A floor cleaning robot has a sweeping brush at each front corner, and this part carries the bristle ring on the motor's coupler. The coupler is a vertical steel hexagon, 17 mm across flats; take its lower end as datum. The bristle ring is 94 mm outside and 58 mm inside, its top face lies 4 mm below the datum, and it has three 2.4 mm pilot holes on a 76 mm circle. Torque is 1.5 N m, 2 N m at peak, at 110 rpm, among grit and detergent. Staff must be able to pull the brush off downward without tools. A set screw 36 mm above the datum must stay within reach, so the hexagon stays bare from 30 mm up. 4,000 are needed a year.

The hub has to pass torque through a joint that lets go when pulled. A hexagon socket 20 mm deep takes the torque, and a 12 × 3 mm magnet in its floor holds on to the steel coupler.

I mould it in ABS. The socket is 17.1 mm across flats at the bottom and 17.5 at the mouth, so it finds the coupler easily, seats closely and leaves the mould. The column round it is 24 mm across at the top, which leaves 1.9 mm at the hexagon's corners, and it ends well below the set screw.

A flange 96 mm across and 2.5 mm thick lies on the bristle ring, with three 3.4 mm screw holes over the pilots. Under the magnet the flange alone would leave 1 mm of floor, so a shallow boss below brings that to 2.5 mm. It hangs free in the ring's bore.

The part in CadQuery (millimetres):

```python
"""Brush hub. z is up from the floor; the coupler's lower end, the brief's datum, is at z = 54."""

import math
import cadquery as cq

THIN = 2.5
CORNER_R, ROOT_R = 1.2, 0.8  # inside corners of mouldings: between walls, and at the roots of ribs and bosses
HUB_R = 48
HUB_Z = 50
HEX = 17
HEX_FLOOR = 54
CLEARANCE = {3: 3.4, 4: 4.5, 5: 5.5, 6: 6.6, 2.9: 3.4, 4.2: 4.5, 5.5: 5.8}


def ring(d, count, start=0):
    return [(d / 2 * math.cos(a), d / 2 * math.sin(a)) for a in (math.radians(start + 360 * k / count) for k in range(count))]


HUB_HOLES = ring(76, 3)
MAGNET_D = 12
HUB_TOP = 74

profile = (
    cq.Sketch()
    .polygon([
        (0, HUB_Z - 1.5),
        (8, HUB_Z - 1.5),
        (8.5, HUB_Z),
        (HUB_R, HUB_Z),
        (HUB_R, HUB_Z + THIN),
        (12.3, HUB_Z + THIN),
        (12, HUB_TOP),
        (0, HUB_TOP),
        (0, HUB_Z - 1.5),
    ])
    .vertices(cq.selectors.NearestToPointSelector((8.5, HUB_Z, 0)))
    .fillet(ROOT_R)
    .reset()
    .vertices(cq.selectors.NearestToPointSelector((12.3, HUB_Z + THIN, 0)))
    .fillet(CORNER_R)
    .reset()
)
hub = cq.Workplane("XZ").placeSketch(profile).revolve(360, (0, 0, 0), (0, 1, 0))

# the keyed socket
across_corners = 1 / math.cos(math.radians(30))
socket = (
    cq.Workplane("XY", origin=(0, 0, HEX_FLOOR))
    .polygon(6, (HEX + 2 * 0.05) * across_corners)
    .workplane(offset=HUB_TOP - HEX_FLOOR)
    .polygon(6, (HEX + 2 * 0.25) * across_corners)
    .loft()
)
magnet = cq.Workplane("XY", origin=(0, 0, HEX_FLOOR)).circle((MAGNET_D + 0.1) / 2).extrude(-3)
screws = (
    cq.Workplane("XY", origin=(0, 0, HEX_FLOOR))
    .pushPoints(HUB_HOLES)
    .circle(CLEARANCE[2.9] / 2)
    .extrude(-50)
)

result = hub.cut(socket).cut(magnet).cut(screws)
```
